When a fitter pulls a hand lever, this part must draw two bolts backward and so free a motor's brake. It straddles a round magnet body, 110 mm across, and rocks on two 6 mm pins that stand out of the body's sides to 61.5 mm from the middle, 20 mm below the shaft's axis. The body's rear face is 12 mm behind the pins. The M4 bolts come out of that face at shaft height, 46 mm to each side, with 9 mm washers and nuts. In a swing of 5 degrees they must move at least 1.2 mm. The lever screws into an M8 nut, 6.5 mm high, above the body; its knob is 150 mm above the pins and may be pulled with 200 N. A cowl leaves 70.5 mm free above the shaft's axis. 4,000 are needed yearly.

One strip of 4 mm S355, laser-cut and bent six times, does the work of lever, frame and hooks. Four bends carry it over the body, 1.5 mm clear at the sides. The top is 68 mm above the shaft, which leaves 2.5 mm under the cowl when upright and room for the nut below. An 8.2 mm hole lets the lever through.

The last two bends turn tabs in behind the body. At rest the yoke leans 5 degrees forward and the tabs' upper edges lie on the body, which is its stop. Upright, they stand square to the bolts, which have moved 1.28 mm. Slots of 4.8 x 7 mm let the bolts pass at both angles.

At 200 N on the knob each bolt pulls with 200 x 150 / 20 / 2 = 750 N. On a tab 24 mm high, 10.5 mm from its root, that gives about 125 MPa, well below the steel's 355.

The model, in CadQuery:

```python
"""Yoke, upright. The origin lies midway between the two pins, 20 mm below the shaft's axis; y points up and z to the rear."""

from math import cos, radians, tan
import cadquery as cq

FRAME_X = 109
FRAME_L = 139
REAR_X = FRAME_X + FRAME_L
REAR_L = 27
BRAKE_X = REAR_X + REAR_L
LINING_T = 2
CARRIER_T = 3
ARMATURE_X = BRAKE_X + 2 * LINING_T + CARRIER_T
ARMATURE_T = 5.4
BRAKE_GAP = 0.3
MAGNET_X = ARMATURE_X + ARMATURE_T + BRAKE_GAP
MAGNET_L = 30
BRAKE_R = 46
SWING = 5
PIVOT_X = MAGNET_X + 18
PIN_D = 6
PIN_PLAY = 0.3
LEVER_HOLE = 8.2
YOKE_T, YOKE_R, YOKE_W, YOKE_HALF, YOKE_TOP, YOKE_CORNER, YOKE_END = 4, 4, 20, 56.5, 84, 20, -10
TAB_LOW, TAB_HIGH, TAB_TIP, TAB_SLOT = 8, 32, 38, (7, 4.8, 19.2)
TAB_Z = (MAGNET_X + MAGNET_L - PIVOT_X) / cos(radians(SWING)) + TAB_HIGH * tan(radians(SWING))


def arch(grow):
    """The block inside the yoke, grown at its sides and top, with rounded corners."""
    half, top = YOKE_HALF + grow, YOKE_TOP + grow
    corner = YOKE_CORNER + grow * (1 - tan(radians(22.5)))
    right = [(half, YOKE_END), (half, top - corner), (half - corner, top)]
    left = [(-x, y) for x, y in reversed(right)]
    return (
        cq.Workplane("XY")
        .polyline(right + left)
        .close()
        .extrude(YOKE_W / 2, both=True)
        .edges("|Z")
        .edges("not <Y")
        .fillet(YOKE_R + grow)
    )


# reaches behind the magnet body
tab = (
    cq.Workplane("XZ", origin=(0, TAB_HIGH, 0))
    .polyline([
        (YOKE_HALF, 0),
        (YOKE_HALF + YOKE_T, 0),
        (YOKE_HALF + YOKE_T, TAB_Z + YOKE_T),
        (TAB_TIP, TAB_Z + YOKE_T),
        (TAB_TIP, TAB_Z),
        (YOKE_HALF, TAB_Z),
    ])
    .close()
    .extrude(TAB_HIGH - TAB_LOW)
    .edges(cq.selectors.NearestToPointSelector((YOKE_HALF, (TAB_LOW + TAB_HIGH) / 2, TAB_Z)))
    .fillet(YOKE_R)
    .edges("|Y and >X and >Z")
    .fillet(YOKE_R + YOKE_T)
)
slot = (
    cq.Workplane("XY", origin=(BRAKE_R, TAB_SLOT[2], TAB_Z))
    .slot2D(*TAB_SLOT[:2], angle=90)
    .extrude(YOKE_T)
)
tab = tab.cut(slot)

pin_holes = (
    cq.Workplane("YZ")
    .circle((PIN_D + PIN_PLAY) / 2)
    .extrude(YOKE_HALF + YOKE_T, both=True)
)
lever_hole = (
    cq.Workplane("XZ", origin=(0, YOKE_TOP, 0))
    .circle(LEVER_HOLE / 2)
    .extrude(-YOKE_T)
)
yoke = (
    arch(YOKE_T)
    .cut(arch(0))
    .union(tab)
    .union(tab.mirror("YZ"))
    .cut(pin_holes)
    .cut(lever_hole)
)

result = yoke
```
